Keep dust, chips and coolant drops out of a gripper's greased jaw chamber, at each end where the jaws come out. The pair of jaws forms a rectangle 23.92 mm wide and 22.42 mm high, with its corners bevelled 0.6 mm. Each jaw slides 6 mm through the seal, one moving out as the other moves in. Between them is a greased gap, 0.04 mm before the jaws are coated, with a 0.3 mm bevel along it at top and bottom. Measured from the centre of a channel 24 by 22.5 mm, a groove 2 mm wide and 2.5 mm deep runs round the sides and floor, with 4 mm corners, and a straight groove of the same section, 31 mm long with round ends, closes the top in a separate lid. Drag must stay at a few newtons, because it is lost from the grip. The yearly need is 2,000.

Oil and coolant point to nitrile, and a closed frame with a lip has to be moulded: a two-part mould, parted at the lip's flat end.

The frame is 1.8 mm thick in the 2 mm groove, with 0.4 mm bevels that help it find its way in. Its top bar has round ends to fill the lid's straight groove, while its lower corners follow the 4 mm radius.

A solid frame squeezed on the jaws would drag hard and change with every tolerance. Only a thin lip touches them instead. It leans outward to push dirt away, narrows to 0.5 mm at its tip, and is moulded 0.2 mm smaller than the jaws all round. Space behind the lip lets it bend rather than compress. I estimate 4 N of pressure in all, to be tested. The lip ends inside the frame's thickness, so the groove's edges shelter it. It bends too little to fill the 0.3 mm notches where the two jaws meet, and it cannot reach into the gap between them, which leads to the chamber over the jaws' full height. In notches and gap only grease keeps fine dust and coolant out, and that too is to be tested.

The model, in build123d:

```python
"""Jaw seal."""

from build123d import *

PLAY = 0.04  # each sliding gap before coating; the coated jaws keep 0.06 in all, in the channel's width and in its height
CHANNEL_W, CHANNEL_H = 24, 22.5
JAW_H = CHANNEL_H - 2 * PLAY
LEG_OUT = CHANNEL_W / 2 - PLAY
WIPER_T = 1.8
WIPER_BEVEL = 0.4
WIPER_GROOVE_DEPTH = 2.5
WIPER_R = 4
WIPER_FLARE, WIPER_ROOT, WIPER_HEEL = 0.6, 1.1, 1.4  # from the jaws to the lip's two roots and to the frame behind it
WIPER_LIP, WIPER_TIP, WIPER_TIP_R = 0.5, 0.5, 0.8  # the lip's free height, its flat end and its corners
WIPER_SQUEEZE = 0.2  # the lip bends so far, and presses with about 4 N all round


def rims(shape, axis):
    """The outer edges of the two end faces along an axis."""
    faces = shape.faces().sort_by(axis)
    return faces[0].outer_wire().edges() + faces[-1].outer_wire().edges()


WIPER_W = CHANNEL_W + 2 * WIPER_GROOVE_DEPTH


def round_jaws(gap):
    """The outline that stands so far off the pair of jaws."""
    with BuildSketch() as shape:
        RectangleRounded(2 * (LEG_OUT + gap), JAW_H + 2 * gap, WIPER_TIP_R + WIPER_SQUEEZE + gap)
    return shape.sketch


# A frame round both jaws, with a thin lip that leans outward, toward +z, and has room to bend
heel = round_jaws(WIPER_HEEL)
lip = [Pos(Z=z) * round_jaws(gap) for z, gap in ((0, WIPER_ROOT), (WIPER_LIP, WIPER_TIP - WIPER_SQUEEZE))]
opening = [Pos(Z=z) * round_jaws(gap) for z, gap in ((-WIPER_T / 2, WIPER_FLARE), (WIPER_LIP, -WIPER_SQUEEZE))]
with BuildPart() as seal:
    with BuildSketch() as frame:
        Rectangle(WIPER_W, CHANNEL_H + 2 * WIPER_GROOVE_DEPTH)
        fillet(frame.vertices().group_by(Axis.Y)[0], WIPER_R)
    extrude(amount=WIPER_T / 2, both=True)
    chamfer(rims(seal, Axis.Z), WIPER_BEVEL)
    # The top bar's round ends fill the cover's groove
    with BuildSketch(Plane.XZ.offset(-CHANNEL_H / 2)):
        SlotCenterToCenter(WIPER_W, WIPER_T)
    extrude(amount=-WIPER_GROOVE_DEPTH)
    chamfer(seal.faces().sort_by(Axis.Y)[-1].edges(), WIPER_BEVEL)
    extrude(heel, amount=WIPER_T / 2, mode=Mode.SUBTRACT)
    loft(lip, ruled=True)
    loft(opening, ruled=True, mode=Mode.SUBTRACT)

result = seal.part
```
